Spray liquid is poured into a drone's tank through this neck, from canisters that will knock against it. Heights count outward from the tank's outer face.

- The tank is HDPE with a 4.5 mm wall and a 128.5 mm hole. The joint must be permanent and tight.
- The screw cap has an M150 × 3 thread. When it is shut, its skirt ends 3.6 mm above the tank and its roof presses a flat seal, 122 × 151 mm, from height 27.6.
- The seal is 2 mm thick and is to be squeezed to 1.6.
- A basket strainer hangs inside. Its body is 119.4 mm across, and its flange 124.4 mm across and 1.5 mm thick. It must lift out by hand.
- Pesticide and sun.
- 100 a year.

Only HDPE fuses soundly to an HDPE tank, so the neck is HDPE and is spin-welded on. At a hundred a year it is turned from a slug, which spares a mould with a threaded core. The slug must be a UV-stabilised grade: plain HDPE turns brittle in the sun, and a knock would then crack it.

A 128 mm pilot, as deep as the wall, centres it in the hole. The flange is 164 mm across, which gives a weld face 18 mm wide all round. It is 3 mm thick, so the cap's skirt stays 0.6 mm clear and the seal is pressed first.

The rim stands at 26 mm, which squeezes the seal to 1.6. The M150 × 3 thread runs from 8 mm up to the rim, above a 5 mm relief where the threading tool runs out.

The bore is 120 mm for the basket. A rebate 125 mm across and 1.5 mm deep sinks the basket's flange level with the rim, so the seal bears on the neck itself.

CAD program (FreeCAD, mm):

```python
"""Filler neck. Spin-welded onto the tank. A rebate sinks the screen's flange, so that the cap's seal bears on the rim itself."""

import FreeCAD as App
import Part
from FreeCAD import Vector

TANK_T = 4.5
FILLER_THREAD = (150, 3)
FILLER_BORE = 120
NECK_H = 26
NECK_FLANGE = (7, 3)
NECK_PILOT = 4
RELIEF = 5
SCREEN_T = 1.5
SCREEN_SEAT = 2.5


def half_section(points):
    """A face of (radius, z) points, to revolve about z."""
    corners = [Vector(r, 0, z) for r, z in points]
    return Part.Face(Part.makePolygon(corners + corners[:1]))


def neck_outside(size, bore, band):
    """From the rim down to the pilot's end; the tank's face lies at z = 0, and the flange is a band high."""
    r, flange, pilot, rim = size[0] / 2, size[0] / 2 + NECK_FLANGE[0], bore / 2 + NECK_PILOT, NECK_H - NECK_FLANGE[1] + band
    return [(r - size[1], rim), (r, rim - size[1]), (r, band + RELIEF), (r - size[1] * 0.75, band + RELIEF), (r - size[1] * 0.75, band),
            (flange, band), (flange, 0), (pilot, 0), (pilot, 1 - TANK_T), (pilot - 1, -TANK_T)]


FILLER_NECK = neck_outside(FILLER_THREAD, FILLER_BORE, NECK_FLANGE[1])
FILLER_INSIDE = [(FILLER_BORE / 2 + SCREEN_SEAT, NECK_H), (FILLER_BORE / 2 + SCREEN_SEAT, NECK_H - SCREEN_T), (FILLER_BORE / 2, NECK_H - SCREEN_T), (FILLER_BORE / 2, -TANK_T)]

neck = half_section(FILLER_NECK + FILLER_INSIDE[::-1]).revolve(Vector(0, 0, 0), Vector(0, 0, 1), 360)

result = neck
Part.show(result)
```
